- What it does: turns an oven's thermostat, selector or timer. Three to an oven, all alike, so 300,000 a year.
- Datum: the fascia's front face, on the shaft's axis.
- Shaft: 6 mm, flatted to 4.5 mm. The flat runs from a shoulder 9.5 mm behind the face to the shaft's end, 2 mm behind it.
- Fascia: a round recess, 45 mm wide at its mouth and 3 mm deep, with a 12 mm hole round the shaft. Scale marks lie on a 25.5 mm radius. The knob must not rub.
- A bright pointer plate, 35 x 15.5 mm, goes on the front. Its two 3 mm pegs, 22 mm apart, are closed over from inside.
- Load: 50 N pushed straight in, and firm winding of the timer.
- It must pull off for service but not work loose.
- About 80 °C, greasy fingers.

Pushed in with 50 N, the knob must stop on the shaft and not on the fascia. Its hub therefore reaches 8 mm back to the shaft's shoulder, which holds the skirt 1.5 mm off the recess floor.

It is moulded in flame-retardant PA6, tough enough for a hub that has to spring. The D-shaped bore is 0.1 mm under the shaft's size. A 1.6 mm slit lets the 10 mm hub open, and a steel ring round it keeps up the grip as the plastic relaxes. Hub and ring pass the 12 mm hole.

The skirt is 43 mm across, 1 mm clear of the recess all round at its mouth, and leaves the scale in view. On it stands a boat-shaped bar, 39.5 x 19.5 mm at its foot, which gives fingers the lever to wind the timer and has a flat top for the pointer plate.

The inside is hollowed to walls of about 2 mm, so it cools fairly evenly and leaves room to close the pegs, whose holes are 3.1 mm. Only beside the bore's flat is the hub thicker, 3.6 to 4 mm; a sink mark in front of it would lie under the pointer plate. Everything draws along the shaft's axis.

CAD program (CadQuery, mm):

```python
"""Knob. z = 0 is the skirt's rear edge, 1.5 mm behind the fascia's front face; +z points out towards the user."""

from math import sqrt
import cadquery as cq

DRAFT = 1
KNOB_D = 43
SKIRT_H = 5.5
GRIP_H = 13
GRIP_ARC = 33
HUB_L = 8
HUB_D, PEG_X, PEG_D = 10, 11, 3
SHAFT_D, SHAFT_FLAT, FLAT_L = 6, 4.5, 7.5  # standard 6 mm flatted control shaft


def peg(d, h, draft=DRAFT):
    """A drafted round pin on z = 0."""
    return cq.Workplane("XY").circle(d / 2).extrude(h, taper=draft)


def grip(length, width, z, h, taper):
    """A boat-shaped bar with square ends: what two cones and a tapered block have in common."""
    bar = cq.Workplane("XY").rect(length, 2 * width).extrude(h, taper=taper)
    for s in (-1, 1):
        bar = bar.intersect(peg(2 * GRIP_ARC + width, h, taper).translate((0, s * GRIP_ARC, 0)))
    return bar.translate((0, 0, z))


def shaft_section(d, z):
    r = d / 2
    x = r - SHAFT_D + SHAFT_FLAT
    y = sqrt(r**2 - x**2)
    return (
        cq.Workplane("XY", origin=(0, 0, z))
        .moveTo(x, -y)
        .lineTo(x, y)
        .threePointArc((-r, 0), (x, -y))
        .close()
    )


def knob_room():
    return peg(KNOB_D - 4, SKIRT_H - 2).union(grip(36, 16, SKIRT_H - 2, GRIP_H - SKIRT_H, 6))


knob = (
    peg(KNOB_D, SKIRT_H)
    .faces(">Z")
    .edges()
    .fillet(0.8)
    .union(grip(39.5, 19.5, SKIRT_H, GRIP_H - SKIRT_H, 6))
    .cut(knob_room())
    .union(peg(HUB_D, HUB_L + GRIP_H - 1, -0.6).translate((0, 0, -HUB_L)))
)

# grips the 6 mm flatted shaft
knob = knob.cut(shaft_section(SHAFT_D - 0.1, -HUB_L).extrude(FLAT_L))
knob = knob.cut(
    shaft_section(SHAFT_D - 0.1, FLAT_L - HUB_L).extrude(GRIP_H - 2 + HUB_L - FLAT_L, taper=DRAFT)
)

# a steel ring closes this slit
slit = cq.Workplane("XY", origin=(0, 0, -HUB_L)).rect(1.6, 14).extrude(FLAT_L + 2, taper=DRAFT)
knob = knob.cut(slit)

peg_holes = (
    cq.Workplane("XY", origin=(0, 0, GRIP_H))
    .pushPoints([(s * PEG_X, 0) for s in (-1, 1)])
    .circle((PEG_D + 0.1) / 2)
    .extrude(3, both=True)
)
knob = knob.cut(peg_holes)

result = knob
```
